This piece joins a rover's body to its right wheel drive. Datum: middle of the axle; x outward, y forward, z up, in mm.

- Body end at x 71, outline (y,z): (-35,50) (-67,40) (-69,10) (-62,-15) (-53,-36) (-26,-51) (26,-51) (55,-24) (55,24) (25,50).
- Body sockets, 2 deep: 8.4 round at (-51,-22), 9 round at (-24,-43) and (22,-43), slot 9 along y and 8.4 along z at (46,-22). A 5 mm metal sleeve passes through each, to x 95, where an M3 screw clamps a 9 mm washer onto it.
- Felt, 3 wide and 2 thick, 1 inside the outline above z -15. The lid ends at x 70.7.
- Drive: 38 mm barrel on the axle; 70 mm foot seated at x 95, with three M3 screws on a 60 circle, one straight up.
- Turning wheel: bore 130 at x 90, narrowing outward to 129.1 at x 94.
- Load: 1.15 N m about the axle, 8.4 N at x 108.5.
- Drive at 75 °C; fine sand.
- Three a year.

The warm drive decides the material: ASA, because PETG softens only a little above 75 °C. It is printed standing on its bulkhead.

The drum is 125 mm across, which leaves 2.5 mm to the wheel's bore at x 90 and 2.05 mm at x 94, where the drum's end chamfer starts. Its wall and bulkhead are 2 mm thick. A 46 mm pad thickens the bulkhead to 4 mm round the barrel, and three 8 mm bosses take heat-set inserts for the foot. Inside, the drum narrows toward the body as a funnel, so that it needs no support there.

The end plate follows the body's outline and has a groove 1.3 mm deep. With the lid 0.3 mm away, the felt is squeezed from 2 to 1.6 mm.

Four posts end in 8 mm pilots, 1.8 mm long, so that they never touch the sockets' floors. The outer two, 97 mm apart, take the torque: 1.15 / 0.097 = 12 N each. The posts are bored 5.4 mm for the sleeves.

The model, in build123d:

```python
"""Right collar."""

import math
from build123d import *

INSERT_D = 4
INSERT_HOLE = 6.5
BOSS_D = 8
LEAD_IN = 0.4
GAP = 0.2  # on each side, between printed faces that fit or pass each other
WHEEL_R = 75
FOOT_PCD = 60
FOOT_ANGLES = (60, 180, 300)
BARREL_D = 38
TOP, SEAM, BOTTOM, FRONT = 50, -15, -51, 55
RIDGE, CORNER, WAIST, SEAM_REAR, BILGE = (-35, TOP), (-67, 40), (-69, 10), (-62, SEAM), (-53, -36)
FRONT_FACETS = [(-26, BOTTOM), (26, BOTTOM), (FRONT, -24), (FRONT, 24), (25, TOP)]
SECTION = [RIDGE, CORNER, WAIST, SEAM_REAR, BILGE, *FRONT_FACETS]
SHELL_END, PLATE_END, STEP_END, COLLAR_END = 71, 76, 79, 95
COLLAR_R, STEP_R, STEP_ROUND, CONE_L, BLEND_R = 62.5, 60, 2, 4, 8
COLLAR_WALL = 2
OPENING_R, OPENING_L, FUNNEL_SLOPE = 44, 1.5, 0.72  # the collar's funnel prints without support
BULKHEAD_PAD_D, BULKHEAD_PAD_T = 46, 4
SEAM_LINE = 0.5
COLLAR_SCREWS = [(-51, -22), (-24, -43), (22, -43), (46, -22)]
POST_D = 9
PILOT_D = 8
PILOT_L = 2
COLLAR_SLEEVE_D = 5
SEAL_INSET = 1
SEAL_W = 3
SEAL_GROOVE = 1.3
SIDES = [Rot(0, 0, 180) * Rot(0, 90, 0), Rot(0, 90, 0)]  # left, right
UP = (Align.CENTER, Align.CENTER, Align.MIN)
DOWN = (Align.CENTER, Align.CENTER, Align.MAX)


def ring_of(diameter, angles, z):
    return [Pos(diameter / 2 * math.cos(math.radians(a)), diameter / 2 * math.sin(math.radians(a)), z) for a in angles]


def bore(places, diameter, depth, lead_in=0):
    """Holes down each place's z, with a chamfered mouth."""
    with Locations(*places):
        Cylinder(diameter / 2, depth, align=DOWN, mode=Mode.SUBTRACT)
        if lead_in:
            Cone(diameter / 2, diameter / 2 + lead_in, lead_in, align=DOWN, mode=Mode.SUBTRACT)


def shell_section(inset=0):
    with BuildSketch() as section:
        Polygon(*SECTION, align=None)
        if inset:
            offset(amount=-inset, kind=Kind.INTERSECTION)
    return section.sketch


def seal_outline():
    """Follows the lid's end from one seam to the other."""
    with BuildSketch() as outline:
        add(shell_section(SEAL_INSET))
        add(shell_section(SEAL_INSET + SEAL_W), mode=Mode.SUBTRACT)
        with Locations((0, SEAM)):
            Rectangle(2 * WHEEL_R, WHEEL_R, align=(Align.CENTER, Align.MIN), mode=Mode.INTERSECT)
    return outline.sketch


inner, funnel = COLLAR_R - COLLAR_WALL, SHELL_END + OPENING_L
pad_in = COLLAR_END - INSERT_HOLE - 1
with BuildPart() as collar:
    with BuildSketch():  # end plate, blended into the collar where the body stands beyond it
        with Locations((SHELL_END, 0)):
            Rectangle(PLATE_END - SHELL_END, 2 * COLLAR_R, align=(Align.MIN, Align.MIN))
            Rectangle(PLATE_END + BLEND_R - SHELL_END, COLLAR_R + BLEND_R - GAP, align=(Align.MIN, Align.MIN))
        with Locations((PLATE_END + BLEND_R, COLLAR_R + BLEND_R - GAP)):
            Circle(BLEND_R, mode=Mode.SUBTRACT)
    revolve(axis=Axis.X)
    with BuildSketch(Plane.YZ.offset(SHELL_END)):
        add(shell_section())
    extrude(amount=COLLAR_END - SHELL_END, mode=Mode.INTERSECT)
    with BuildSketch() as drum:
        Polygon((SHELL_END, 0), (COLLAR_END, 0), (COLLAR_END, COLLAR_R - 1), (COLLAR_END - 1, COLLAR_R), (STEP_END, COLLAR_R),
                (STEP_END, STEP_R), (SHELL_END + CONE_L, STEP_R), (SHELL_END, TOP - 1), align=None)
        fillet(drum.vertices().sort_by_distance((STEP_END, COLLAR_R, 0))[0], STEP_ROUND)
    revolve(axis=Axis.X)
    with BuildSketch():
        Polygon((SHELL_END, 0), (COLLAR_END - COLLAR_WALL, 0), (COLLAR_END - COLLAR_WALL, inner), (funnel + (inner - OPENING_R) * FUNNEL_SLOPE, inner),
                (funnel, OPENING_R), (SHELL_END, OPENING_R), align=None)
    revolve(axis=Axis.X, mode=Mode.SUBTRACT)
    with BuildSketch(Plane.YZ.offset(SHELL_END)):  # groove for the lid's seal
        add(seal_outline())
    extrude(amount=SEAL_GROOVE, mode=Mode.SUBTRACT)
    with BuildSketch(Plane.YZ.offset(SHELL_END)):  # the seam between body and lid runs on across the end plate
        with Locations(SEAM_REAR):
            Rectangle(1.5 * SEAM_LINE, SEAM_LINE)
    extrude(amount=PLATE_END + BLEND_R - SHELL_END, mode=Mode.SUBTRACT)
    with BuildSketch(Plane.YZ.offset(SHELL_END)):  # screw posts
        with Locations(*COLLAR_SCREWS):
            Circle(POST_D / 2)
    extrude(amount=COLLAR_END - SHELL_END)
    with Locations(*[Pos(SHELL_END, y, z) * SIDES[0] for y, z in COLLAR_SCREWS]):
        Cylinder(PILOT_D / 2, PILOT_L - GAP - LEAD_IN, align=UP)
        with Locations((0, 0, PILOT_L - GAP - LEAD_IN)):
            Cone(PILOT_D / 2, PILOT_D / 2 - LEAD_IN, LEAD_IN, align=UP)
    with Locations(SIDES[1] * Pos(0, 0, COLLAR_END)):
        Cylinder(BULKHEAD_PAD_D / 2, BULKHEAD_PAD_T, align=DOWN)
    with Locations(*[SIDES[1] * p for p in ring_of(FOOT_PCD, FOOT_ANGLES, pad_in)]):
        Cylinder(BOSS_D / 2, COLLAR_END - pad_in, align=UP)
    bore([Pos(COLLAR_END, y, z) * SIDES[1] for y, z in COLLAR_SCREWS], COLLAR_SLEEVE_D + 2 * GAP, COLLAR_END - SHELL_END + PILOT_L)
    bore([SIDES[1] * p for p in ring_of(FOOT_PCD, FOOT_ANGLES, COLLAR_END)], INSERT_D, INSERT_HOLE)
    bore([SIDES[1] * Pos(0, 0, COLLAR_END)], BARREL_D + 2 * GAP, BULKHEAD_PAD_T, LEAD_IN)

result = collar.part
```
